A steriliser's drain tap needs its body. It passes level through a 1 mm cabinet wall with a 22 mm hole. Outside, a loose rosette lies on the wall, 44 across, 3 thick, with a 21.5 hole. Inside, a G1/2 backnut takes 7 mm of thread, and then the drain hose's G1/2 nut takes 10.

The headwork stands upright. Its bonnet has an M14 × 1 thread, 6 long, and seals with a 14 × 18 copper ring on the body's top face. Its 12 mm disc carries a soft bead of 8.4 mm diameter that closes 15 below that face. The 30 mm handle hangs 2 below the face, with 11.3 mm clear radius inside.

The customer pushes a 13 mm hose onto the outlet. Water may come at 2.2 bar and 134 °C. The tap is in plain view and handled daily. Yearly need: 1,500.

A level inlet, an upright seat and a sloping spout would waste much metal if cut from solid. The body is therefore investment cast in CC754S brass, then machined on its threads, seat and bores, and chrome plated.

The threaded tail reaches 20 mm behind the wall's outer face: 1 for the wall, 7 for the backnut, 10 for the hose nut and 2 spare. Outside, a 24 mm collar traps the rosette.

The upright boss stands 27 mm out, so the handle keeps 12 mm from the wall. At 19 mm across, the boss fits inside the handle's skirt. A 13 mm room surrounds the disc, and the seat's 7 mm bore lies inside the bead.

The 13 mm spout points 55° down, so a hose hangs from it without a kink. Its 7 mm bore enters the room just above the seat. The disc therefore shuts it off from the inlet.

On a smooth spout, only friction holds the hose. If the hose is blocked, 2.2 bar pushes it off with 29 N, and scalding water sprays out. The spout therefore has a rounded bead at its mouth, 14.5 mm across and 3 mm long, and the hose gets a clip behind that bead. A blocked hose that seals on the bead is pushed with 36 N, but the tightened clip can't pass the bead. The boss leaves 13 mm of spout behind the bead, and the clip takes 9. This stainless worm-drive clip, for hoses 16 to 27 mm outside, is packed with each steriliser. Without it the hose can still come off, so the instructions must tell the customer to fit it.

The model, in build123d:

```python
"""Tap body. x points out from the cabinet wall's outer face, and z up from the tail's axis; the top face lies at z = 20."""

from build123d import *

G12 = 20.96
TAP_X, TAP_TAIL, TAP_NECK, TAP_BOSS, TAP_TOP, TAP_BORE, TAP_SEAT, TAP_ROOM = 27, 20, 17, 19, 20, 7, 5, 13
SPOUT_D, SPOUT_L, SPOUT_DEPTH, SPOUT_ANGLE, SPOUT_FROM = 13, 24, 32, 55, (TAP_X + 11, 0, TAP_SEAT)  # its bore enters the wall above the seat
SPOUT_BEAD_D, SPOUT_BEAD_L, SPOUT_BEAD_R = 14.5, 3, 1.4  # at the mouth; the hose's clip sits behind it
FLANGE_T = 3
COLLAR_D = 24
BONNET_THREAD = 14
BONNET_IN = 6
BONNET_Z = TAP_TOP - BONNET_IN


def turned(profile):
    """A body of revolution about z from its (r, z) outline."""
    with BuildPart() as body:
        with BuildSketch(Plane.XZ):
            Polygon(*profile, align=None)
        revolve(axis=Axis.Z)
    return body.part


def rod(d, low, high):
    return Solid.make_cylinder(d / 2, high - low, Plane.XY.offset(low))


def drilled(d, depth):
    """A hole down from z = 0, with the drill's point."""
    return turned([(0, 0), (d / 2, 0), (d / 2, -depth), (0, -depth - 0.3 * d)])


ALONG_X = Rot(Y=90)
SPOUT = Pos(*SPOUT_FROM) * Rot(Y=90 + SPOUT_ANGLE)


def tap_casting(stock=0):
    with BuildPart() as body:
        add(ALONG_X * turned([(0, -TAP_TAIL - stock), (G12 / 2 - 1.3 + stock, -TAP_TAIL - stock), (G12 / 2 + stock, 1.3 - TAP_TAIL), (G12 / 2 + stock, FLANGE_T), (COLLAR_D / 2, FLANGE_T),
                              (COLLAR_D / 2, FLANGE_T + 2), (TAP_NECK / 2, FLANGE_T + 5), (TAP_NECK / 2, TAP_X), (0, TAP_X)]))
        with BuildPart() as boss:
            with Locations((TAP_X, 0)):
                add(rod(TAP_BOSS, -TAP_BOSS / 2, TAP_TOP + stock))
            fillet(boss.edges().sort_by(Axis.Z)[0], 8)
        add(SPOUT * rod(SPOUT_D, -12, SPOUT_L - SPOUT_BEAD_L / 2))  # it ends inside the bead
        with BuildPart() as bead:
            with Locations(SPOUT):
                add(rod(SPOUT_BEAD_D, SPOUT_L - SPOUT_BEAD_L, SPOUT_L))
            fillet(bead.edges().filter_by(GeomType.CIRCLE), SPOUT_BEAD_R)
    return body.part


with BuildPart() as body:
    add(tap_casting())
    with Locations((TAP_X, 0)):
        add([rod(BONNET_THREAD, BONNET_Z - 1.5, TAP_TOP), rod(TAP_ROOM, TAP_SEAT, TAP_TOP), rod(TAP_BORE, -2, TAP_TOP)], mode=Mode.SUBTRACT)
    for mouth, depth in ((Pos(-TAP_TAIL, 0) * Rot(Y=-90), TAP_TAIL + TAP_X - 0.3 * TAP_BORE), (SPOUT * Pos(0, 0, SPOUT_L), SPOUT_DEPTH)):
        add(mouth * drilled(TAP_BORE, depth), mode=Mode.SUBTRACT)

result = body.part
```
